The middle of three covers over a carrier's battery and oil bay, under a removable load bed. Positions are x (lengthwise) and y from the cover's middle.

- Cross tubes lie under x = ±400, each shared with the next cover. Their M6 threads are at x = ±387, y = -410, 0 and 410.
- Side channels support it from y = ±510 to ±560.
- The bed's two runners, 40 mm wide, lie along y = ±533 and press 2,500 kg onto the channels through the three covers. Their M10 bolts pass at x = ±100.
- An oil filler and a filter, about 70 mm across, lie 31 mm below at x = -126, y = -375 and -245. Both must be reached without lifting the cover.
- Bed joists above leave x = -202 to -50 free.
- Any opening gets a lid on two M6 bolts.
- 120 a year.

Because the payload goes straight from runner to channel, the cover is only squeezed along its edges, and a flat laser-cut sheet is enough. It is S355, 798 x 1,106 mm, which leaves 2 mm to each neighbour and a 43 mm rest on each side channel.

The fixings set the 5 mm thickness. An M6 countersunk head sinks 3.4 mm and leaves metal under it, and the lid's M6 threads, tapped directly in the sheet, get five turns. Six countersunk screws hold the cover to the cross tubes. Four 11 mm holes pass the runner bolts.

The access opening is 120 x 230 mm, centred at x = -126, y = -308, so one hole serves both filler and filter. It lies between two joists, with room for the lid's overlap. The lid's two threads are 260 mm apart, just beyond the opening's ends.

The part in CadQuery (millimetres):

```python
"""Middle panel."""

import cadquery as cq

LEFT, RIGHT = -1, 1
SIDES = {LEFT: "left", RIGHT: "right"}
PANEL, PANEL_PITCH, PANEL_SCREWS = (798, 1106, 5), 800, (-410, 0, 410)
RIVET_NUT_ROW = 13
TANK_AT = (-35, -298)
FILLER_AT = (-91, -77)
OIL_HATCH = (120, 230)
OIL_HATCH_AT = (TANK_AT[0] + FILLER_AT[0], -308)
HATCH_SCREWS = 260
RUNNER_Y = 533
BED_BOLTS = (-900, -100, 100, 900)
CLEAR = {3: 3.4, 4: 4.5, 5: 5.5, 6: 6.6, 8: 9, 10: 11, 12: 13.5, 16: 17.5, 20: 22}  # clearance holes, ISO 273
SUNK_HEAD = 2.24 * 6  # ISO 10642, M6
PANEL_EDGE = PANEL_PITCH / 2 - RIVET_NUT_ROW  # the panels' screws from their middle


def deck_panel(screws, bolts):
    return (
        cq.Workplane("XY")
        .box(*PANEL, centered=(True, True, False))
        .edges("|Z")
        .fillet(6)
        .faces(">Z")
        .workplane(origin=(0, 0, PANEL[2]))
        .pushPoints([(x, s * RUNNER_Y) for x in bolts for s in SIDES])
        .hole(CLEAR[10])
        .faces(">Z")
        .workplane(origin=(0, 0, PANEL[2]))
        .pushPoints([(x, y) for x in screws for y in PANEL_SCREWS])
        .cskHole(CLEAR[6], SUNK_HEAD, 90)
    )


oil_hatch = (
    cq.Workplane("XY", origin=(*OIL_HATCH_AT, 0))
    .rect(*OIL_HATCH)
    .extrude(PANEL[2])
    .edges("|Z")
    .fillet(15)
)
hatch_screws = (
    cq.Workplane("XY", origin=(*OIL_HATCH_AT, 0))
    .pushPoints([(0, -HATCH_SCREWS / 2), (0, HATCH_SCREWS / 2)])
    .circle(3)
    .extrude(PANEL[2])
)

panel = deck_panel((-PANEL_EDGE, PANEL_EDGE), BED_BOLTS[1:3]).cut(oil_hatch).cut(hatch_screws)

result = panel
```
